- Needed: a removable cover over a door lock switch and its lead, on the deck of a clean-room machine. 20 a year.
- Datum: the front left corner of the switch's housing, on the deck. The door is in front.
- Housing: 103.5 mm wide, 38 mm deep, 36 mm high.
- Its nose sticks out 7 mm in front, from 52 to 98 mm across and 4 to 26 mm up, and must stay open to the door's key. The key's plate stops 8 mm in front of the housing.
- Two M4 threads are in the housing's right end, 12 and 30 mm back and 28 mm up.
- The lead, 5.4 mm thick, leaves the back 26 mm up and goes down a grommet 19 mm across, at 35 mm across and 62 mm back.
- A tray is drawn out over the cover with its underside 44 mm above the deck.
- No load but wiping and a chance knock.

The cover has to hide switch and lead, leave the nose free and stay under a passing tray. It is a box open at the bottom, laser cut from 1.5 mm stainless 304 and folded on four sides. Stainless stands wiping without a coating.

It measures 140 x 104 mm and its top is 42 mm above the deck, so the tray passes with 2 mm to spare. Behind the switch about 60 mm stay free, where the lead bends down to its grommet.

A notch in the front wall, 52 mm wide and reaching 30 mm above the deck, clears the nose by 1 mm on the left, 5.5 mm on the right and 4 mm above. It is open at the bottom, so the cover drops straight over the switch.

The right wall lies against the housing, and two M4 screws hold it there. The rim ends 0.5 mm above the deck. The corners are left open with a 2.5 mm relief at each, which saves welding.

The notch runs out through the front wall's right end. With 1 mm of room on the right too, it would leave a strip 4 mm wide and 29.5 mm long at the corner, held at its top alone. The strip's section modulus would be 4 x 1.5² / 6 = 1.5 mm³, so at a yield of 215 MPa about 11 N at its lower end would bend it for good, and a chance knock can be harder. Without it, 5.5 mm of the housing's front shows to the right of the nose. The right wall's front edge stands free there, but the housing backs it.

The model, in build123d:

```python
"""Switch cover. Drawn open side up, with its front on +y.
The origin is the middle of the top's outer face: 35 mm to the right of the brief's datum, 48 mm behind it and 42 mm above the deck."""

import math
from build123d import *

def grid(xs, ys):
    return [(x, y) for x in xs for y in ys]


def corners(x, y):
    return grid((-x, x), (-y, y))


def pair(x, y=0):
    return [(-x, y), (x, y)]


def polar(r, angle):
    return r * math.cos(math.radians(angle)), r * math.sin(math.radians(angle))


def swung(points, angle):
    c, s = polar(1, angle)
    return [(x * c - y * s, x * s + y * c) for x, y in points]


SHEET = 1.5
SEAM = 0.5
CLEAR = {3: 3.4, 4: 4.5, 5: 5.5, 6: 6.6}
LOCK_AT = (628, 82)
LOCK_COVER = (140, 104, 42)
KEY_X = 668
LOCK_END, LOCK_COVER_SCREWS = LOCK_COVER[0] / 2 - SHEET, grid((-36, -18), (28,))
CUT, MIDDLE = Mode.SUBTRACT, [(0, 0)]
XY, XZ, YZ = Plane.XY, Plane.XZ, Plane.YZ


def pad(w, h, z0, z1, at=MIDDLE, r=0, on=XY, mode=Mode.ADD, turn=0):
    with BuildSketch(on.offset(z0)) as sketch:
        with Locations(*at):
            if r:
                RectangleRounded(w, h, r, rotation=turn)
            else:
                Rectangle(w, h, rotation=turn)
    extrude(sketch.sketch, amount=z1 - z0, dir=on.z_dir, mode=mode)


def boss(d, z0, z1, at=MIDDLE, on=XY, mode=Mode.ADD):
    with BuildSketch(on.offset(z0)) as sketch:
        with Locations(*at):
            Circle(d / 2)
    extrude(sketch.sketch, amount=z1 - z0, dir=on.z_dir, mode=mode)


def holes(d, z0, z1, at=MIDDLE, on=XY):
    boss(d, z0, z1, at, on, CUT)


def folded(line, t, z0, z1, on=XY):
    """Sheet on the left of a line, bent at each corner to an inside radius of one thickness."""
    points = [Vector(p) for p in line]
    ways = [(b - a).normalized() for a, b in zip(points, points[1:])]
    lefts = [Vector(-w.Y, w.X) for w in (ways[0], *ways, ways[-1])]
    backs = [p + (a + b) * (t / (1 + a.dot(b))) for p, a, b in zip(points, lefts, lefts[1:])]
    with BuildSketch(on.offset(z0)) as sketch:
        Polygon(*points, *backs[::-1], align=None)
        for point, back, a, b in zip(points[1:], backs[1:], ways, ways[1:]):
            inner, outer = (back, point) if a.cross(b).Z > 0 else (point, back)
            fillet(sketch.vertices().sort_by_distance(inner)[0], t)
            fillet(sketch.vertices().sort_by_distance(outer)[0], 2 * t)
    extrude(sketch.sketch, amount=z1 - z0, dir=on.z_dir)


def tray(w, h, depth):
    """A sheet on z = 0 with four flanges folded up; each open corner ends in a round relief."""
    x, y = w / 2 - 3 * SHEET, h / 2 - 3 * SHEET
    for on, span, run in ((XZ, w / 2, y), (YZ, h / 2, x)):
        folded([(-span, depth), (-span, 0), (span, 0), (span, depth)], SHEET, -run, run, on)
    holes(2.5, 0, SHEET, corners(x, y))
    pad(w - 2 * (SHEET + SEAM), SHEET, 3 * SHEET, depth, swung(pair((h - SHEET) / 2), 90))
    pad(SHEET, h - 2 * (SHEET + SEAM), 3 * SHEET, depth, pair((w - SHEET) / 2))


with BuildPart() as part:
    w, d, h = LOCK_COVER
    tray(w, d, h - SEAM)
    # The notch runs out past the front wall's right end: a strip left there would bend at a knock
    pad(60, 60, -d / 2, SHEET - d / 2, [(KEY_X - LOCK_AT[0] + 6, h)], r=2, on=XZ, mode=CUT)
    holes(CLEAR[4], LOCK_END, w / 2, [(-y, h - z) for y, z in LOCK_COVER_SCREWS], YZ)

result = part.part
```
